Last gear inside a toy truck's drive case; a child plugs a cross-shaped axle into it from outside. Heights are in mm from the gear plate's face, outward.
- Acetal plate, 1.6 thick below 0: bearing hole ø3.2, opening to ø3.8 at the face.
- Case: bearing bore ø7.0 from 7.9 to the outer face at 11.3.
- Axle: 4.75 over the tips, arms 1.85; enters 8 deep, and must hold by friction yet pull out by hand.
- Driver, acetal, 12 mm away: 12 teeth, module 0.5, 20 degrees, shift +0.2, teeth from 4.5 to 7.7. Below them sits its own wheel, ø16.85, from 2.4 to 4.5.
- Reduction 3:1; 51 mN m out at stall.
- Inward push on the axle: up to 40 N.
- Two a truck, so 60,000 a year. Greased, indoors.

The 3:1 reduction asks for 36 teeth. Nylon PA6 suits it, since driver and plate are both acetal. The wheel is 2.6 wide, from 5.0 to 7.6, which clears the driver's own wheel by 0.5 and the case by 0.3.

The hub is ø6.8. It runs in the case bore with 0.2 of play, leaves about 1 mm of wall round the axle's tips, and passes the driver's wheel with 12 − 8.43 − 3.4 = 0.17. A thicker hub would soon rub. The socket grips two tips by 0.08 and has play on the other two, so the hub can spring.

At the inner end a ø3 stub runs in the plate, behind a ø4 shoulder. That shoulder takes the push on a ring from ø3.8 to ø4 only: 40 / 1.2 mm² = 33 MPa. It is the weak spot, and needs a push test. One pin gate sits on the stub's end.

The model, in CadQuery:

```python
"""Output gear. Its axis is z, outward; z = 0 is the seam of the case, and the gear plate's face, the brief's 0, is at z = 16.6."""

import math
import cadquery as cq

PITCH = 8  # hole grid of the common pin-and-beam system
BEAM_T = 7.8
AXLE_D, AXLE_ARM, AXLE_FILLET = 4.75, 1.85, 0.3  # cross axle of that system
GRIP = 0.08  # a friction pin, stud or axle is this much larger than the waist of its hole; block moulds are tuned to 0.02
CROSS_PLAY = 0.04  # a cross hole grips two tips only and springs oval, at about 15 N; elsewhere it has this play
LEAD_IN = 0.3
BORE_DRAFT = 0.6
CASE_HALF = 27.9
GEAR_PLATE_Z = 15
GEAR_PLATE_T = 1.6
FINE = 0.5  # module of the gears inside
STAGES = [(10, 34), (12, 32), (12, 36)]  # teeth of pinion and wheel, from the motor on
ADDENDUM, DEDENDUM, SHIFT, BACKLASH = 1.05, 1.3, 0.2, 0.2  # in modules; the long teeth stay in contact 0.25 further apart
GEAR_LEVELS = [(16.9, 18.5), (19, 21.1), (21.6, 24.2)]  # faces of the three wheels
OUTPUT_HUB, OUTPUT_STUB, RUN = 6.8, 3, 0.2


def cross(plane, play=0, grip=0, widen=0):
    """The section of an axle, or of its hole: that is larger by play, but smaller by grip over the tips on x; widen moves all its sides out."""
    arm = (AXLE_ARM + play) / 2 + widen
    tip_x, tip_y = (AXLE_D - grip) / 2 + widen, (AXLE_D + play) / 2 + widen
    end_x, end_y = math.sqrt(tip_x**2 - arm**2), math.sqrt(tip_y**2 - arm**2)
    radius = AXLE_FILLET - widen
    inner = arm + radius
    bend = inner - radius / math.sqrt(2)
    section = plane.moveTo(end_x, -arm)
    for s in (1, -1):
        section = (
            section.threePointArc((s * tip_x, 0), (s * end_x, s * arm))
            .lineTo(s * inner, s * arm)
            .threePointArc((s * bend, s * bend), (s * arm, s * inner))
            .lineTo(s * arm, s * end_y)
            .threePointArc((0, s * tip_y), (-s * arm, s * end_y))
            .lineTo(-s * arm, s * inner)
            .threePointArc((-s * bend, s * bend), (-s * inner, s * arm))
            .lineTo(-s * end_x, s * arm)
        )
    return section.close()


def turned(*outline):
    """A solid of revolution from points (radius, place along the axis); about z."""
    return cq.Workplane("XZ").polyline(outline).close().revolve(360, (0, 0), (0, 1))


def socket(beyond=0.5):
    """The room of a blind cross hole, from its mouth at z = 0 down, with a lead-in; its inner end is straight."""
    land = (2 * PITCH - BEAM_T) / 3
    flare = PITCH + beyond - land
    waist = cross(cq.Workplane("XY", origin=(0, 0, -PITCH)), CROSS_PLAY, GRIP).extrude(land)
    mouth = cross(cq.Workplane("XY", origin=(0, 0, land - PITCH)), CROSS_PLAY, GRIP).workplane(offset=flare)
    mouth = cross(mouth, CROSS_PLAY, GRIP, flare * math.tan(math.radians(BORE_DRAFT))).loft()
    lead_in = turned((0, -2 * LEAD_IN), (1.3, -2 * LEAD_IN), (1.3 + 2 * LEAD_IN + beyond, beyond), (0, beyond))
    return waist.union(mouth).union(lead_in)


def gear_outline(plane, module, teeth, shift):
    """Involute teeth of 20 degrees; a tooth points along x."""
    pressure = math.radians(20)
    radius = module * teeth / 2
    base, tip, root = radius * math.cos(pressure), radius + module * (ADDENDUM + shift), radius - module * (DEDENDUM - shift)
    involute = lambda angle: math.tan(angle) - angle
    half = lambda r: (math.pi / 2 + 2 * shift * math.tan(pressure) - BACKLASH / 2) / teeth + involute(pressure) - involute(math.acos(min(base / r, 1)))
    point = lambda r, angle: (r * math.cos(angle), r * math.sin(angle))
    middle, step = (base + tip) / 2, 2 * math.pi / teeth
    wheel = plane.moveTo(*point(root, -half(base)))
    for k in range(teeth):
        wheel = (
            wheel.lineTo(*point(base, k * step - half(base)))
            .threePointArc(point(middle, k * step - half(middle)), point(tip, k * step - half(tip)))
            .lineTo(*point(tip, k * step + half(tip)))
            .threePointArc(point(middle, k * step + half(middle)), point(base, k * step + half(base)))
            .lineTo(*point(root, k * step + half(base)))
            .lineTo(*point(root, (k + 1) * step - half(base)))
        )
    return wheel.close()


low, high = GEAR_LEVELS[2]
shoulder, hub = GEAR_PLATE_Z + GEAR_PLATE_T + RUN, CASE_HALF - PITCH - 1
gear = turned(
    (0, GEAR_PLATE_Z),
    (OUTPUT_STUB / 2 - LEAD_IN, GEAR_PLATE_Z),
    (OUTPUT_STUB / 2, GEAR_PLATE_Z + LEAD_IN),
    (OUTPUT_STUB / 2, shoulder),
    (2, shoulder),
    (2, hub),
    (OUTPUT_HUB / 2, hub),
    (OUTPUT_HUB / 2, CASE_HALF - LEAD_IN),
    (OUTPUT_HUB / 2 - LEAD_IN, CASE_HALF),
    (0, CASE_HALF),
)
wheel = gear_outline(cq.Workplane("XY", origin=(0, 0, low)), FINE, STAGES[2][1], -SHIFT).extrude(high - low)
gear = gear.union(wheel).cut(socket().translate((0, 0, CASE_HALF)))

result = gear
```
